Four drawer slides hang by their front hooks on this member, at the right front of a cabinet. The datum is the slides' mounting plane, at floor level under the cabinet's front face. Each hook is 8 mm wide and 6 mm high, and seats 44 mm back at heights of 125.5, 270.5, 415.5 and 560.5 mm; it goes in 7 mm ahead of and 7.5 mm above its seat, then moves back and down, and carries 95 N. A barb above each hook, 6 mm wide, ends 9.5 mm above the seat and must catch under an edge 0.5 mm higher, so that the slide cannot lift off. The drawer fronts fill the first 26 mm of depth, out to 10.5 mm outboard. The side wall's post has its return between 12.5 and 13.1 mm outboard, and an M4 screw through it, 12.5 mm back and 43 mm up, must hold the foot of this member. Round the screw the return is dimpled out to 13.6 mm, to meet it. The side wall's 0.6 mm sheet also lies in front of this member and under it. The wall's top flange ends 19.5 mm outboard; this member is lowered past that edge and moved 22 mm forward into the post, and a tab of the flange is then bent in behind it, 52.2 mm back, to hold its head. Crossbars meet the mounting plane between 30 and 49 mm back, the highest at 642 to 656 mm. Above 641 mm the lid hooks in at the front. Yearly need: 20,000.

The section has to pass behind the drawer fronts and still reach into the side post, so it is a stepped fold of 0.8 mm steel. The mounting web runs from 27 to 52 mm back, just clear of the 26 mm fronts. A step then leads outboard to a nose at 13.6 mm, which leaves 0.5 mm beside the post's return for coat.

Each slide window is stepped. Its upper part is 15.6 mm wide and lets the hook enter forward of its seat; the lowest 2 mm is only 8.6 mm wide and locates it. The hook presses on the edge with 95 / (8 x 0.8) = 15 MPa. One stroke punches all four windows, so their heights agree.

The nose has a drawn collar, 2.1 mm long with the sheet, for three turns of the foot screw. Above 641 mm the front 30 mm is cut away for the lid, and the web runs on to 655 mm so that the top bar can be spot-welded to it.

The model, in OpenSCAD:

```openscad
// Right upright. Origin: in the slides' mounting plane, under the cabinet's front face.

$fn = 96;

W = 425;
H = 666;
BAR = 25;                // the face of posts, crossbars and top
PLINTH = 86;
OPEN_H = 120;
DRAWERS = 4;
T = 0.6;
TF = 0.8;
SEAM = 0.3;
FIT = 0.5;
FRONT_STEP = 27;
FLANGE = 18;
FRAME_D = 52;            // depth of the front frame
WELD_TAB = 14;           // end tabs of its bars
TAB_INSET = 3;
PITCH = OPEN_H + BAR;
SIDE_H = H - BAR;
OPEN_X = W / 2 - BAR;
GAP = 2;
LEVELS = [for (k = [0 : DRAWERS - 1]) PLINTH + GAP + k * PITCH];
SLIDE_X = 175;
SLIDE_Y = 33;
SLIDE_Z = 40;
HOOK_W = 8;
HOOK_Z = 2.5;
HOOK_OUT = 11;
HOOK_PUSH = 7;
WINDOW_H = 10;
WINDOW_STEP = 2;
NOSE_X = OPEN_X + T + FIT;
PILOT = 3.65;
COLLAR_H = 1.3;
FRAME_SCREW = [BAR / 2, PLINTH / 2];
eps = 0.01;

nose = NOSE_X - SLIDE_X;
tip = W / 2 - FLANGE - 1 - SLIDE_X;
length = SIDE_H + WELD_TAB - T;

// Stepped window across x for a slide's front hook, which rests on z = 0.
module hook_window() {
    side = HOOK_W / 2 + SEAM;
    top = WINDOW_H;
    rotate([90, 0, 90])
        linear_extrude(4, center = true)
            polygon([
                [-side, 0], [side, 0], [side, top],
                [-side - HOOK_PUSH, top], [-side - HOOK_PUSH, WINDOW_STEP], [-side, WINDOW_STEP]
            ]);
}

// Area behind the sheet's outer face, running on past the tip.
// Bends: radius TF inside, 2 * TF outside
module outline() {
    end = tip + BAR;
    path = [
        [end, FRAME_D], [0, FRAME_D], [0, FRONT_STEP],
        [nose, FRONT_STEP], [nose, T], [end, T]
    ];
    offset(r = -TF) offset(r = 3 * TF) offset(delta = -2 * TF)
        polygon(path);
}

module profile() {
    intersection() {
        difference() {
            outline();
            offset(r = -TF) outline();
        }
        translate([-eps, 0]) square([tip + eps, FRAME_D + eps]);
    }
}

module upright() {
    difference() {
        translate([0, 0, T]) linear_extrude(length) profile();

        // Weld tab at the top
        translate([-eps, 0, SIDE_H])
            cube([tip + 2 * eps, FRONT_STEP + TAB_INSET, H - SIDE_H]);

        // Windows for the slides' front hooks
        for (z = LEVELS)
            translate([0, SLIDE_Y + HOOK_OUT, z + SLIDE_Z - HOOK_Z])
                hook_window();
    }
}

// Places a tool along x at the frame screw, from the sheet's inner face
module seat() {
    translate([nose + TF, FRAME_SCREW[0], FRAME_SCREW[1]])
        rotate([0, 90, 0])
            children();
}

difference() {
    union() {
        upright();

        // Screw collar
        seat() translate([0, 0, -TF / 2])
            cylinder(d = PILOT + TF, h = COLLAR_H + TF / 2);
    }
    seat() cylinder(d = PILOT, h = 2 * (COLLAR_H + TF), center = true);
}
```
